This is the magnet body of a spring-applied motor brake. It houses coil and springs, and pulls the armature back when 24 V comes on.

From its mounting face, z toward the armature, y up:
- Mount: pilot 55.9 x 3 high; M4 screws on radius 50 at 30°, 150° and 270°; 3 mm dowel at 210°. A 47 mm bearing must pass through the middle.
- Armature: 107 mm outside, 48.5 bore, at z = 27.2 when shut. It slides along three posts, which M4 screws hold on radius 50 at 0°, 120° and 240°.
- Coil: 70.8 inside, 91.2 outside, 21 long.
- Eight springs: 7 mm outside, 15.5 long at 90 N each.
- Coil socket: 8 mm round, at (0, 40.5), from behind.
- Motor leads of 2.6 mm cross the top, centred at y = 52.4.

The housing round it has a 119 mm bore, but the seat under its mounting face is only 109 mm across. The magnet must beat 690 N of spring at the wear limit. 4,000 wanted yearly.

The body is the magnetic circuit, so it is mild steel, turned from thick tube and finished on the mill. It is 108 mm outside and 27 mm long.

The 48.5 mm bore lets the bearing through. Between it and the coil groove stands the inner pole, which also holds the eight spring pockets on radius 29.6, with about 1.6 mm of steel on either side. That leaves roughly 1,650 mm² of pole. A pull of 690 N then needs about 0.8 T there, well short of saturation. Behind the coil, 5.5 mm of steel carries the flux outward at about 1.1 T.

The pockets are 15.3 mm deep, so a spring is 15.5 mm long with the new 0.2 mm gap. The outer wall is 8 mm thick and takes the M4 threads from both ends.

A 56 mm recess, 3.5 mm deep, fits the pilot. A flat at y = 50.9 passes 0.2 mm under the motor leads, and the coil's socket has its own hole in the back.

The model, in CadQuery:

```python
"""Brake body."""

from math import cos, radians, sin, tan
import cadquery as cq

LEAD = 0.5  # lead-in chamfers
TAP_DRILL = {3: 2.5, 4: 3.3, 5: 4.2, 8: 6.8}
PITCH = {3: 0.5, 4: 0.7, 5: 0.8, 8: 1.25}
DOWEL = (3, 10)
DOWEL_IN = 6
PIN_GRIP = 0.02
DOWEL_DRILL = (2.8, 1)
PAIR_SOCKET = (8, 12)
REAR_BEARING = (20, 47, 14)  # 6204
BRAKE_PILOT_D = 56
BRAKE_PILOT_H = 3
BRAKE_D, BRAKE_H, BRAKE_COIL = 108, 27, (70, 92, 21.5)
BRAKE_ID = REAR_BEARING[1] + 1.5  # body, armature and disc pass over the rear bearing
AIR_GAP = 0.2
BRAKE_SCREW_R = 50
SPACER_ANGLE = 0
MOUNT_ANGLE = 30
BRAKE_TAP = 10
SPRINGS = 8
SPRING_R = 29.6
SPRING_L = 15.5
POCKET_D = 7.5
BRAKE_FLAT, BRAKE_SOCKET_AT, BRAKE_DOWEL_ANGLE = 50.9, (0, sum(BRAKE_COIL[:2]) / 4), 210  # the stator's leads lie on the flat


def polar(r, angle):
    return r * cos(radians(angle)), r * sin(radians(angle))


def circle_of(r, count, first=0):
    return [polar(r, first + 360 * k / count) for k in range(count)]


def blind(d, depth, drill_d, drill_depth):
    """A hole from z = 0 downward that ends in the drill's point: a thread or a reamed seat, and the drill that goes deeper."""
    r = drill_d / 2
    return (
        cq.Workplane("XZ")
        .polyline([(0, 0), (d / 2, 0), (d / 2, -depth), (r, -depth), (r, -drill_depth), (0, -drill_depth - r * tan(radians(20)))])
        .close()
        .revolve(360, (0, 0, 0), (0, 1, 0))
    )


def tapped(size, depth):
    return blind(size, depth, TAP_DRILL[size], depth + 3 * PITCH[size])


def dowel_seat():
    return blind(DOWEL[0] - PIN_GRIP, DOWEL_IN, DOWEL_DRILL[0], DOWEL_IN + DOWEL_DRILL[1])


BRAKE_MOUNTS, BRAKE_DOWEL = circle_of(BRAKE_SCREW_R, 3, MOUNT_ANGLE), polar(BRAKE_SCREW_R, BRAKE_DOWEL_ANGLE)
SPACERS, SPRING_PLACES = circle_of(BRAKE_SCREW_R, 3, SPACER_ANGLE), circle_of(SPRING_R, SPRINGS)
POCKET_DEPTH = SPRING_L - AIR_GAP
BRAKE_RECESS, BRAKE_SOCKET_HOLE = BRAKE_PILOT_H + 0.5, PAIR_SOCKET[0] + 0.1

# ring with the pilot recess below
body = (
    cq.Workplane("XY")
    .circle(BRAKE_D / 2)
    .circle(BRAKE_ID / 2)
    .extrude(BRAKE_H)
    .cut(cq.Workplane("XY").circle(BRAKE_PILOT_D / 2).extrude(BRAKE_RECESS))
    .faces("<Z or >Z")
    .edges()
    .chamfer(LEAD)
)

# coil groove, spring pockets and socket hole, from the top
body = (
    body.copyWorkplane(cq.Workplane("XY", origin=(0, 0, BRAKE_H)))
    .circle(BRAKE_COIL[1] / 2)
    .circle(BRAKE_COIL[0] / 2)
    .cutBlind(-BRAKE_COIL[2])
    .pushPoints(SPRING_PLACES)
    .hole(POCKET_D, POCKET_DEPTH)
    .pushPoints([BRAKE_SOCKET_AT])
    .hole(BRAKE_SOCKET_HOLE)
)

# threads for the spacers above and the mounting screws below
thread = tapped(4, BRAKE_TAP)
for x, y in SPACERS:
    body = body.cut(thread.translate((x, y, BRAKE_H)))
for x, y in BRAKE_MOUNTS:
    body = body.cut(thread.rotate((0, 0, 0), (1, 0, 0), 180).translate((x, y, 0)))
body = body.cut(dowel_seat().rotate((0, 0, 0), (1, 0, 0), 180).translate((*BRAKE_DOWEL, 0)))

# flat
result = body.cut(
    cq.Workplane("XY")
    .box(BRAKE_D, BRAKE_D, BRAKE_H, centered=(True, False, False))
    .translate((0, BRAKE_FLAT, 0))
)
```
